A motor turns the toothed pulley of a handling module through this part, with up to 5.4 N m in both directions. All distances are from the belt's middle. The pulley is 26 mm wide, centred there, with a 12 mm bore and a 4 mm keyway, and the belt pulls it sideways with up to 440 N. Behind it a bearing with a 10 mm bore lies from 15 to 21 mm; its inner ring is 13.8 mm across. In front another 10 mm bearing lies from 20 to 28 mm, with a ring of 15.1 mm. The coupling's hub starts 34 mm behind, is 11 mm long, and has a 10 mm bore with a 3 mm keyway. Allow for 0.3 mm of end play. It runs indoors, and we build 150 a year.

Reversing torque at the pulley and a belt load between two bearings call for a stepped steel shaft. I turn it from C45, 73 mm long, and grind journals and pulley seat between centres so that they run true to each other.

The pulley seat is 12.04 mm for a press fit, with a 16 mm collar in front as its stop. Its rear end forms the shoulder for the rear bearing. In front, a 13 mm neck stops 0.3 mm short of the bearing, which gives the end play.

The belt's 440 N bends the shaft with 440 × 18 × 24 / 42 = 4.5 N m. Counting only a 9.5 mm core under the keyseat, that is 54 MPa. The pulley's 4 × 16 mm key sees 900 N, or 30 MPa on the keyseat's flank. In the 10 mm tail, an 8.2 mm core carries 5.4 N m at 50 MPa. A 3 × 8 mm keyseat there backs up the clamp hub.

CAD program (CadQuery, mm):

```python
"""Drive shaft."""

from math import radians, tan
import cadquery as cq

BELT_Y = -23
PULLEY_W = 26
PULLEY_BORE = 12
BEARINGS = {"6000": (10, 15.1, 26, 8), "6900": (10, 13.8, 22, 6), "6800": (10, 12.9, 19, 5)}  # bore, inner ring, outside, width
JOURNAL_D, PULLEY_SEAT_D, SHAFT_COLLAR_D, SHAFT_COLLAR_W, END_PLAY = 10, 12.04, 16, 3, 0.3
CENTRE_HOLE_D = 3
KEY_W = 4
KEY_L = 16
KEY_DEPTH = 2.5
DRIVE_TAIL = 22
TAIL_KEY_W, TAIL_KEY_L, TAIL_KEY_DEPTH, TAIL_KEY_Y = 3, 8, 1.8, 16  # DIN 6885
INNER_T = 8
FRONT_Y = -40
FRONT_T = 12
FRONT_LIP = 1
FRONT_BEARING_Y = FRONT_Y - FRONT_T + FRONT_LIP + BEARINGS["6000"][3]
AXLE_COLLAR_D = 13


def turned(profile):
    """A piece revolved about z from its half section of (diameter, z)."""
    return (
        cq.Workplane("XZ")
        .polyline([(d / 2, z) for d, z in profile])
        .close()
        .revolve(360, (0, 0), (0, 1))
    )


def pulley_shaft_profile(rear_y):
    """(diameter, z) from the rear end to the front end; z = 0 is the belt's middle."""
    rear, shoulder, collar = BELT_Y - rear_y, BELT_Y + INNER_T, PULLEY_W / 2
    neck = BELT_Y - FRONT_BEARING_Y - END_PLAY
    front = neck + END_PLAY + BEARINGS["6000"][3]
    return [(JOURNAL_D - 1, rear), (JOURNAL_D, rear + 0.5), (JOURNAL_D, shoulder), (PULLEY_SEAT_D - 0.4, shoulder), (PULLEY_SEAT_D, shoulder + 0.7),
            (PULLEY_SEAT_D, collar), (SHAFT_COLLAR_D, collar), (SHAFT_COLLAR_D, collar + SHAFT_COLLAR_W), (AXLE_COLLAR_D, collar + SHAFT_COLLAR_W),
            (AXLE_COLLAR_D, neck), (JOURNAL_D, neck), (JOURNAL_D, front - 0.5), (JOURNAL_D - 1, front)]


def pulley_shaft(rear_y):
    """With a 60 degree centre hole at each end."""
    profile, depth = pulley_shaft_profile(rear_y), CENTRE_HOLE_D / 2 / tan(radians(30))
    rear, front = profile[0][1], profile[-1][1]
    return turned([(0, rear + depth), (CENTRE_HOLE_D, rear), *profile, (CENTRE_HOLE_D, front), (0, front - depth)])


def tail_key_outline():
    return (
        cq.Workplane("YZ")
        .workplane(offset=JOURNAL_D / 2 - TAIL_KEY_DEPTH)
        .center(0, BELT_Y - TAIL_KEY_Y)
        .slot2D(TAIL_KEY_L, TAIL_KEY_W, 90)
    )


def key_outline():
    return cq.Workplane("YZ").workplane(offset=PULLEY_BORE / 2 - KEY_DEPTH).slot2D(KEY_L, KEY_W, 90)


result = (
    pulley_shaft(DRIVE_TAIL)
    .cut(key_outline().extrude(KEY_W))
    .cut(tail_key_outline().extrude(TAIL_KEY_W))
)
```
